This bracket holds the two actuators of one finger on a robot hand's palm. Measure from the knuckle axis at the hand's centre line: x outward to the finger's side, y to the back of the hand, z along the straight finger, in mm (left-handed axes).

Both actuators are 40 across and 19 long, with a 7 mm cap behind each, and face outward. The knuckle's face is at x 30.5 on the axis y 0, z 0; the crank's is at x 40, on y 0, z −40.4. Each face has a 26 pilot 1.2 high, a turning 24 flange 3.5 high, and four M2.5 threads at 28.5 (y) by 16.5 (z). Both flanges carry 28 mm hubs.

The palm's face is y −22, with screw holes for M2.5 at (x, z) 34, −4; 18, −20.2; 33, −53.3, and 3 mm locating holes at 26, −20.2; 40, −24.2.

The fingertip, 120 from the knuckle, may take 20 N sideways. Both drives need end stops to home on. The knuckle works from 30° back to 60° toward the palm; the crank works from 30 to 136° off the finger's direction, toward the back, at up to 1.27 N m. At about 146° the screw of the crank's pin would strike a circuit board. Ten a year, indoors.

The two faces lie 9.5 mm apart, so the mount is a stepped plate. With its stops, pegs and curved seats, it suits a PA12 powder print at ten a year.

Each plate is 3 mm thick, which leaves the turning hub 0.5 mm clear. Behind the pilot's seat the opening narrows to 24.7 mm, which leaves more nylon beside the screws.

A side load of 20 N at 120 mm is 2.4 N m, and it tries to tilt the knuckle plate. Three things resist: the upper palm screw, nearly level with the knuckle axis; a beam between the actuators that runs on under the knuckle's case; and a gusset that ties the plate to the step.

A block beside the knuckle's hub is its homing stop. The crank's flank meets a curved stop at 140°, just past its range. It bears from 16.5 mm radius outward. The flank curves into the hub there, and a push square to that curve passes 12.45 mm from the axis, so the stop sees at most 1.27 / 0.01245 = 102 N.

Heat-set inserts take the palm screws, and two printed pegs locate the mount.

The model, in CadQuery:

```python
"""Middle mount. It is drawn with x outward to the finger's side and mirrored at the end, so the finished part lies at negative x."""

from math import cos, radians, sin
import cadquery as cq

CRANK = 30
BASE = 40.4
CRANK_STOP, CRANK_STOP_R = 140, 16.5  # the crank's hard stop, 4 beyond its range and 6 short of the board, and the radius from which it bears
CASE_D = 40
CASE_L = 19
PILOT_D = 26
PILOT_H = 1.2
PILOT_ROOM = 0.2
FACE_HOLES = (28.5, 16.5)
FLANGE_D = 24
FLANGE_H = 3.5
CAP_H = 7
KNUCKLE_X, STAGGER, PLATE = 11.5, 9.5, 3
CRANK_T = 5
HUB_D = 28
MOUNT_Y, RAIL_Y, MOUNT_TOP, STEP_TOP, BEAM_BOTTOM = -22, -17.2, 2, -16.5, -34
STEP_Y, CRANK_WEB_Y = -8, -6
SADDLE_TOP, GUSSET_END = -2, 8  # on the palm the beam runs on under the knuckle actuator; a gusset ties the knuckle plate to the step
MOUNT_SCREWS = [(34, -4), (18, -BASE / 2), (33, -53.3)]  # the first holds the knuckle plate down beside its axis
MOUNT_PEGS, PEG_D = [(26, -BASE / 2), (40, -BASE / 2 - 4)], 3
EYE_D = 11.4
NOTCH_Z = -57.5
CLEARANCE = {2: 2.4, 2.5: 2.9, 3: 3.4, 4: 4.5}
INSERT_L = {2: 3, 2.5: 4}
SUNK_HEAD = 2.24  # ISO 10642 head, in diameters
PRINT_PLAY = 0.35


def block(x, y, z):
    """A box between two limits on each axis."""
    size = (x[1] - x[0], y[1] - y[0], z[1] - z[0])
    return cq.Workplane("XY", origin=(x[0], y[0], z[0])).box(*size, centered=False)


def slab(x, thickness, points):
    """A plate across x, from its outline in y and z."""
    return cq.Workplane("YZ", origin=(x, 0, 0)).polyline(points).close().extrude(thickness)


def disc(x, thickness, z, radius):
    """A cylinder along x, centred on y = 0."""
    return cq.Workplane("YZ", origin=(x, 0, z)).circle(radius).extrude(thickness)


def polar(r, angle):
    return r * cos(radians(angle)), r * sin(radians(angle))


def crank_blank(thickness):
    """The crank's outline, extruded along x, with its arm toward +y."""
    arm = [(0, -7.5), (CRANK, -4.2), (CRANK, 4.2), (0, 7.5)]
    return (
        disc(0, thickness, 0, HUB_D / 2)
        .union(slab(0, thickness, arm))
        .union(cq.Workplane("YZ").center(CRANK, 0).circle(EYE_D / 2).extrude(thickness))
        .edges("|X").filter(lambda e: 5 < e.Center().y < HUB_D / 2).fillet(12)
        .edges("|X").filter(lambda e: CRANK - 6 < e.Center().y < CRANK).fillet(4)
    )


r, room = CASE_D / 2, CASE_D / 2 + 0.4
first, second = KNUCKLE_X + CASE_L, KNUCKLE_X + CASE_L + STAGGER
beam, stop_h = KNUCKLE_X + STAGGER - CAP_H, CRANK_T + FLANGE_H - PLATE - 0.5
outer = second + PLATE

# gusset behind the step, within the knuckle plate's rim
mount = (
    cq.Workplane("XY", origin=(0, 0, STEP_TOP))
    .polyline([(first + PLATE, STEP_Y), (second, STEP_Y), (second, CRANK_WEB_Y), (first + PLATE, GUSSET_END)])
    .close()
    .extrude(-r)
    .intersect(disc(first, STAGGER, 0, r))
)

# beam between the actuators
mount = mount.union(
    slab(beam, first - beam, [(MOUNT_Y, BEAM_BOTTOM), (-9, BEAM_BOTTOM), (-9, SADDLE_TOP), (MOUNT_Y, SADDLE_TOP)])
    .cut(disc(beam, first - beam, 0, room))
    .cut(disc(beam, first - beam, -BASE, room))
)

# step and lower foot
mount = mount.union(
    slab(first, STAGGER, [(MOUNT_Y, NOTCH_Z), (-13, NOTCH_Z), (-13, -BASE), (STEP_Y, -BASE), (STEP_Y, STEP_TOP), (MOUNT_Y, STEP_TOP)])
    .cut(disc(first, STAGGER, -BASE, room))
)

# knuckle plate
mount = mount.union(
    disc(first, PLATE, 0, r)
    .union(slab(first, PLATE, [(MOUNT_Y, -r), (STEP_Y, -r), polar(r, 150), (MOUNT_Y, MOUNT_TOP)]))
)

# crank plate
mount = mount.union(
    disc(second, PLATE, -BASE, r)
    .union(slab(second, PLATE, [(MOUNT_Y, NOTCH_Z), (CRANK_WEB_Y, NOTCH_Z), (CRANK_WEB_Y, STEP_TOP), (MOUNT_Y, STEP_TOP)]))
)

# wall of the lower insert
mount = mount.union(
    slab(first - 1.5, 1.5, [(MOUNT_Y, NOTCH_Z), (-13, NOTCH_Z), (-13, -49), (MOUNT_Y, -49)])
    .cut(disc(first - 1.5, 1.5, -BASE, room))
)

mount = mount.union(block((first, first + 7.5), (MOUNT_Y, RAIL_Y), (STEP_TOP, MOUNT_TOP)))
mount = mount.union(block((first + PLATE, first + PLATE + stop_h), (15.5, 19.5), (-4, 4)))  # homing stop, beyond the knuckle's range

# guards beside the crank's hub
mount = mount.union(
    block((outer, outer + stop_h), (-11.5, CRANK_WEB_Y), (NOTCH_Z, STEP_TOP - 2))
    .cut(disc(outer, stop_h, -BASE, HUB_D / 2 + 0.7))
    .cut(block((outer, outer + stop_h), (-CASE_D / 2, CASE_D / 2), (-BASE - 11.3, -BASE + 11.3)))
)

# the lower guard runs on under the hub, and ends as the stop for the crank's flank
flank = (
    crank_blank(stop_h)
    .rotate((0, 0, 0), (1, 0, 0), 90 - CRANK_STOP)
    .translate((outer, 0, -BASE))
)
sector = (
    cq.Workplane("YZ", origin=(outer, 0, -BASE))
    .polyline([(0, 0), polar(CASE_D, -115), polar(CASE_D, 90 - CRANK_STOP)])
    .close()
    .extrude(stop_h)
)
mount = mount.union(
    cq.Workplane("YZ", origin=(outer, 0, -BASE))
    .circle(r)
    .circle(CRANK_STOP_R)
    .extrude(stop_h)
    .intersect(sector)
    .cut(flank)
)

pilot_r, pilot_depth = (PILOT_D + PRINT_PLAY) / 2, PILOT_H + PILOT_ROOM
flange_r = FLANGE_D / 2 + PRINT_PLAY
for x, z in ((first, 0), (second, -BASE)):
    # beyond the pilot the plate closes in on the flange, which widens the web beside each screw
    bore = (
        cq.Workplane("XY", origin=(x, 0, z))
        .polyline([
            (0, 0),
            (0, pilot_r + 0.3),
            (0.3, pilot_r),
            (pilot_depth, pilot_r),
            (pilot_depth, flange_r),
            (PLATE, flange_r),
            (PLATE, 0),
        ])
        .close()
        .revolve(360, (0, 0), (1, 0))
    )
    mount = (
        mount.cut(bore)
        .copyWorkplane(cq.Workplane("YZ", origin=(x + PLATE, 0, z)))
        .rarray(*FACE_HOLES, 2, 2)
        .cskHole(CLEARANCE[2.5], SUNK_HEAD * 2.5, 90, PLATE)
    )

# seats of the heat-set inserts, with room for the screws' tips beyond them
mount = (
    mount.copyWorkplane(cq.Workplane("XZ", origin=(0, MOUNT_Y, 0)))
    .pushPoints(MOUNT_SCREWS)
    .cboreHole(2.5 + 0.4, 2.5 + 1, INSERT_L[2.5], 5.5)
)

# printed pegs with their lead-in
pegs = (
    cq.Workplane("XZ", origin=(0, MOUNT_Y, 0))
    .pushPoints(MOUNT_PEGS)
    .circle((PEG_D - PRINT_PLAY) / 2)
    .extrude(2)
    .faces("<Y")
    .edges()
    .chamfer(0.4)
)
mount = mount.union(pegs)

result = mount.mirror("YZ")
```
